When a small dumper's skip is lowered, its rear needs something to sit on. Design this support, which stands upright across the end of the cradle's 1.5 mm base plate. The plate is 28 mm wide there, with an open notch in its end, 8.2 mm wide and 1.6 mm deep. The skip's flat floor comes down to 15.5 mm above the plate. On the centre line, 8.5 mm above the plate, lies the tipping cylinder's rod end, 7 mm thick, which swings up and out when the skip rises. Two sloping braces meet the support's face from 7 to 14 mm each side of centre, about 13 mm up. A loaded skip rests with 8 N, and several times that over bumps. Sand falls on it; 200 a year.

The rod end needs a free way up through the middle, so the support is a U with two uprights. They stand from 7 to 14 mm each side of centre, in line with the braces, and end flush with the plate's edges. The 14 mm opening starts 4 mm above the plate, which leaves 1 mm under the rod end.

The uprights reach 15.4 mm, nominally 0.1 mm below the floor, so the support doesn't hold the skip up before it is fully down.

I laser-cut it from 1.5 mm stainless 304, for welding. A foot 8 mm wide drops into the notch and sets its position. The load goes straight down two uprights of 7 x 1.5 mm: 8 / 21 = 0.4 MPa, so even hard bumps do no harm. The upper corners are rounded to 0.5 mm.

The model, in FreeCAD:

```python
"""Skip rest, drawn lying flat: x runs across the base plate from its centre line, y is the height, and the plate's top is at y = 51.5."""

import FreeCAD as App
import Part
from FreeCAD import Vector

PLATE = 1.5
SPINDLE_Z = (37, 50)
CRADLE_Z = SPINDLE_Z[1]
CRADLE_TOP = CRADLE_Z + PLATE
REST_GAP = 7
SKIP_Z = 67


def both_halves(points):
    """A half outline on +u, joined to its mirror image."""
    return [*points, *[(-u, v) for u, v in points[::-1] if u]]


def flat(points, thickness):
    """A flat plate about z = 0."""
    corners = [Vector(u, v, -thickness / 2) for u, v in points]
    outline = Part.makePolygon([*corners, corners[0]])
    return Part.Face(outline).extrude(Vector(0, 0, thickness))


def round_corners(plate, v, radius):
    """Round the upright edges at height v."""
    edges = [e for e in plate.Edges if abs(e.CenterOfMass.z) < 1e-6 and abs(e.CenterOfMass.y - v) < 1e-6]
    return plate.makeFillet(radius, edges)


REST_TAB = 4

top = SKIP_Z - 0.1

result = flat(both_halves([(REST_TAB, CRADLE_Z), (REST_TAB, CRADLE_TOP), (14, CRADLE_TOP), (14, top), (REST_GAP, top), (REST_GAP, CRADLE_TOP + 4)]), PLATE)
result = round_corners(result, top, 0.5)
result = round_corners(result, CRADLE_TOP + 4, 1)
Part.show(result)
```
